Five of these hold a sheet-steel lid above a support plate, beside a large coil. That makes 750 a year.

Datum: the coil's axis on the plate's top face. The lid's underside is at 133 mm. The spacers stand at (0, -155), (±155, 20) and (±155, 135) mm. The coil reaches out to a radius of 145 mm. A sheet cover surrounds them: its inner face is at radius 162 mm in front, and at x = ±162 mm along the sides.

The plate is 10 mm thick, with 4.5 mm countersunk holes from below. The lid is 2 mm thick, with 5 mm holes. Both are on the spacers' axes.

The load is the lid and its cover, about 3 kg, and now and then a resting hand. The lid comes off for service.

The room between coil and cover is 17 mm wide. A 10 mm round bar fits it, with 5 mm to the coil and 2 mm to the cover at the tightest place.

The part is bright 6061 bar, faced to 133 mm and tapped at both ends. The diameter needs no machining, which keeps a piece made 750 times a year short on the lathe.

Both ends have M4 threads 12 mm deep. An M4 x 20 countersunk screw through the 10 mm plate puts 10 mm into the lower one. A short screw through the lid uses the upper one, so the lid comes off while the spacers stay on the plate.

Thirty newtons and a resting hand are negligible on five such bars, so the length and the threads decide the shape.

The model, in OpenSCAD:

```openscad
// Lid spacer. The origin is on its own axis, at the end that stands on the plate.
// SHELF_Z (the plate's underside) and LID_Z (the lid's) are heights above the machine's foot.

$fn = 96;

PLATE = 10;  // thickness of the support plate
SHELF_Z = 265;
SHELF = SHELF_Z + PLATE;
LID_Z = 408;
COARSE = 0.7;  // pitch of M4
eps = 0.01;

d = 10;
length = LID_Z - SHELF;
thread = 4;
depth = 12;

// A thread of that depth below the origin, with its core hole and drill point.
module tap(d, depth) {
    core = (d - COARSE) / 2;
    floor_z = -depth - 2 * COARSE;
    rotate_extrude()
        polygon([
            [0, eps], [d / 2, eps], [d / 2, -depth], [core, -depth],
            [core, floor_z], [0, floor_z - 0.6 * core]
        ]);
}

difference() {
    cylinder(d = d, h = length);
    rotate([180, 0, 0]) tap(thread, depth);
    translate([0, 0, length]) tap(thread, depth);
}
```
